Please design the undriven front wheel of a greenhouse robot that rolls on a painted steel pipe, 32 mm across and often wet. It must keep itself centred there.

Measure from the hub's face, outward along the axle. The pipe's centre lies at 30, and 96 below the axle. The hub has a spigot 40 across and 10 long, and four M8 threads on a 74 circle. The 20 mm axle runs through and ends at 56.5; a washer 32 across on its end has to bear on the wheel at 57, and so clamp it.

The wheel carries up to 300 N. On the concrete path the axle hangs 107 above the ground, and the wheel must not touch. We need 60 a year.

Axle and pipe centres 96 apart, less the pipe's 16 radius, fix the tread at 160 mm across. I make the tread 28 wide between flanges that slope out to 200. They leave about 2.6 mm of play each side of the pipe, so the wheel centres without jamming, and hang 7 clear of the concrete.

Acetal doesn't rust, runs quietly on paint and turns quickly from bar, which suits 60 a year better than a mould.

The wheel is 60 wide. Its outer face is dished by 3 to put the washer's seat at 57. A 40 mm recess, 10.5 deep, takes the spigot, so the face seats first; the bore of 20.5 clears the axle. Four 9 mm holes pass the M8 screws through a solid core.

Six milled pockets, 42 deep, take out weight between core and rim. They leave 7 mm under the tread, 7 mm spokes and a 15 mm web at the hub side.

The part in CadQuery (millimetres):

```python
"""Front wheel. Its origin lies in the inner face. The front wheels are bolted from outside; the rear ones, which drive and have tyres, from the hub's side."""

from math import asin, cos, pi, radians, sin
import cadquery as cq

CLEAR = {2: 2.4, 2.5: 2.9, 3: 3.4, 4: 4.5, 5: 5.5, 6: 6.6, 8: 9}
FLANGE_D = 200
TREAD_D = 160
WHEEL_W = 60
TREAD_W = 28
RIM_W = 9
DISH_D, DISH, POCKET_R, POCKET_DEPTH, SPOKES = 180, 3, (48, 73), 42, 6
SPOKE_W = 7
HUB_CIRCLE = 74
SPIGOT_D = 40
SPIGOT = 10
AXLE_D = 20

WHEEL_RIM = [(FLANGE_D / 2 - 1, 0), (FLANGE_D / 2, 1), (FLANGE_D / 2, RIM_W), (TREAD_D / 2, (WHEEL_W - TREAD_W) / 2),
             (TREAD_D / 2, (WHEEL_W + TREAD_W) / 2), (FLANGE_D / 2, WHEEL_W - RIM_W), (FLANGE_D / 2, WHEEL_W - 1), (FLANGE_D / 2 - 1, WHEEL_W)]


def wheel_bore(front):
    """The front wheels clear their axle; the rear ones fit theirs more closely."""
    r = AXLE_D / 2 + (0.25 if front else 0.1)
    return [(DISH_D / 2, WHEEL_W), (DISH_D / 2 - DISH, WHEEL_W - DISH), (r, WHEEL_W - DISH), (r, SPIGOT + 0.5), (SPIGOT_D / 2, SPIGOT + 0.5), (SPIGOT_D / 2, 1), (SPIGOT_D / 2 + 1, 0)]


def pocket_corner(r, side):
    """Where a pocket's arc of radius r meets the flank of a spoke; the pocket lies about +x."""
    a = side * (pi / SPOKES - asin(SPOKE_W / 2 / r))
    return (r * cos(a), r * sin(a))


wheel = cq.Workplane("XZ").polyline(WHEEL_RIM + wheel_bore(front=True)).close().revolve(360, (0, 0, 0), (0, 1, 0))

# pockets between the spokes
inner, outer = POCKET_R
pocket = (
    cq.Workplane("XY", origin=(0, 0, WHEEL_W - DISH - POCKET_DEPTH))
    .moveTo(*pocket_corner(inner, -1))
    .lineTo(*pocket_corner(outer, -1))
    .threePointArc((outer, 0), pocket_corner(outer, 1))
    .lineTo(*pocket_corner(inner, 1))
    .threePointArc((inner, 0), pocket_corner(inner, -1))
    .close()
    .extrude(POCKET_DEPTH)
    .edges("|Z")
    .fillet(6.5)
)
for k in range(SPOKES):
    wheel = wheel.cut(pocket.rotate((0, 0, 0), (0, 0, 1), 15 + 360 / SPOKES * (k + 0.5)))

# hub bolts
bolts = cq.Workplane("XY").polarArray(HUB_CIRCLE / 2, 45, 360, 4).circle(CLEAR[8] / 2).extrude(WHEEL_W)

result = wheel.cut(bolts)
```
